- The base of a small quadcopter: it joins four motors and carries everything else.
- Datum: centre of the top face, x to the left, y aft, in mm.
- Motors, 14 mm across, at (±46.7, ±46.7): M2 holes on a 9 mm circle with positions along x and y. Three screws are enough; 4 mm relief in the middle.
- Circuit boards: M2 on a 20 mm square and on a 16 mm square, both centred.
- Camera cover: M2 at (±12, -30), M2.5 at (±6.2, 24.8).
- The camera lens reaches y = -35.1 and should not be the first thing to hit a pole in level flight.
- A 15 mm battery strap wraps round the middle.
- Each motor lifts with 2.5 N. A hard landing puts 85 N upward on one motor seat.
- Mass up to 22 g; outline within 130 x 130 mm.
- Outdoor use, dry. Low cost counts for more than the last gram.
- 3,000 a year.

The hard landing sizes this part, and cost picks the material: woven glass-epoxy (FR4) sheet, drilled and routed, with its weave along the arms. Carbon would be stiffer and lighter but dearer.

At 3.2 mm thick the plate weighs about 19.5 g. The rear arms are 9.5 mm wide at the root, 42 mm from the motor axis, and taper to 6 mm at the pads. Less the 0.5 mm top chamfer, the section modulus is 15.8 mm³, so 85 N gives 226 MPa. The laminate breaks at roughly 350 MPa, so a hard landing takes about two thirds of its strength; drop tests must still confirm it. The front arms meet the nose 37 mm from the motor axis, where they are 9 mm wide and take 211 MPa. A root 6.35 mm wide would save about 1.6 g, but at 343 MPa it would have no margin. Thrust gives only 7 MPa.

Each pad leaves out the motor hole farthest fore or aft, which would fall on its edge. A hook reaches 11.5 mm from the axis, 4.5 mm past the motor, as a bumper. The nose runs to about 36.5 mm, ahead of the lens. The sides step in to a 23 mm waist that locates the strap, and a 10 mm hole in the middle saves weight.

The model, in CadQuery:

```python
"""Plate. The origin is the centre of the underside; the brief's datum, the top face, lies at z = 3.2."""

import math
import cadquery as cq

WHEELBASE = 132
MOTOR_XY = WHEELBASE / 2 * math.cos(math.radians(45))  # a true X
PLATE_T = 3.2
PLATE_CHAMFER = 0.5
MOTOR_CIRCLE = 9  # 11xx motor seat: M2 on a 9 mm circle
MOTOR_BORE = 4  # frees the shaft's clip
M2_HOLE = 2.1
POST_HOLE = 2.6
STACK_PITCH = 20  # 20 x 20 M2 stack
SMALL_STACK_PITCH = 16  # 16 x 16 M2 stack
VENT_D = 10  # lightening hole under the stack
NOSE_X, NOSE_Y = 12, -30
POST_X, POST_Y = 6.2, 24.8
NOSE_TIP = (0, -36.5, 3)
NOSE = [(6.6, -34.7, 1.2), (8.9, -38, 1.2), (10.7, -33.6, 1.2), (13.3, -33, 1), (15.3, -29.6, 3), (15.3, -25.5, 1.5)]  # ends in the crook of a front arm, 9 wide there
ARM = [(12.8, 10.2, 2), (41.4, 39, 11), (50.6, 39.6, 1), (52.7, 44.4, 6), (56.1, 46.3, 2), (57.1, 51.4, 8), (54.1, 55.9, 1),
       (52.2, 52, 2.5), (45.3, 51.3, 18), (38.9, 48.2, 2.5), (37.5, 43.6, 7)]  # root, shoulder, hook and heel of a rear arm
WAIST = [(11.5, 7.6, 1.5), (12.6, 9, 1.5)]  # takes a 15 mm battery strap
TAIL = [(11.5, 22.4, 2.5), (9.3, 27.6, 3), (5, 28.4, 3)]  # starts in the crook of a rear arm, 9.5 wide there for a hard landing
TAIL_NOTCH = (0, 25, 5)
SIDES = (1, -1)
QUARTERS = [(1, -1), (1, 1), (-1, 1), (-1, -1)]
STACK_HOLES = [(sx * STACK_PITCH / 2, sy * STACK_PITCH / 2) for sx, sy in QUARTERS]
SMALL_STACK_HOLES = [(sx * SMALL_STACK_PITCH / 2, sy * SMALL_STACK_PITCH / 2) for sx, sy in QUARTERS]
MOTORS = [(sx * MOTOR_XY, sy * MOTOR_XY) for sx, sy in QUARTERS]
MOTOR_HOLES = [(x + dx * MOTOR_CIRCLE / 2, y - math.copysign(dy * MOTOR_CIRCLE / 2, y)) for x, y in MOTORS for dx, dy in ((-1, 0), (0, 1), (1, 0))]
NOSE_HOLES = [(side * NOSE_X, NOSE_Y) for side in SIDES]
POST_HOLES = [(side * POST_X, POST_Y) for side in SIDES]


def across(corners):
    """The same corners on the right side, in the order that closes the outline."""
    return [(-x, y, r) for x, y, r in corners[::-1]]


def ahead(corners):
    """The same corners mirrored to the front."""
    return [(x, -y, r) for x, y, r in corners[::-1]]


def outline(corners):
    """A closed wire of straight edges and rounded corners."""
    shape = cq.Workplane("XY")
    for i, (x, y, r) in enumerate(corners):
        corner = cq.Vector(x, y)
        back = (cq.Vector(*corners[i - 1][:2]) - corner).normalized()
        on = (cq.Vector(*corners[(i + 1) % len(corners)][:2]) - corner).normalized()
        half_angle = back.getAngle(on) / 2
        setback = r / math.tan(half_angle)
        start = corner + back * setback
        middle = corner + (back + on).normalized() * (r / math.sin(half_angle) - r)
        end = corner + on * setback
        shape = shape.lineTo(start.x, start.y) if i else shape.moveTo(start.x, start.y)
        shape = shape.threePointArc((middle.x, middle.y), (end.x, end.y))
    return shape.close()


def plate_corners():
    half = NOSE + ahead(WAIST + ARM) + WAIST + ARM + TAIL
    return [NOSE_TIP, *half, TAIL_NOTCH, *across(half)]


plate = outline(plate_corners()).extrude(PLATE_T)
plate = plate.faces(">Z").edges().chamfer(PLATE_CHAMFER)
plate = (
    plate.faces(">Z").workplane(origin=(0, 0, 0))
    .pushPoints(MOTORS).hole(MOTOR_BORE)
    .pushPoints(MOTOR_HOLES + STACK_HOLES + SMALL_STACK_HOLES + NOSE_HOLES).hole(M2_HOLE)
    .pushPoints(POST_HOLES).hole(POST_HOLE)
    .pushPoints([(0, 0)]).hole(VENT_D)
)

result = plate
```
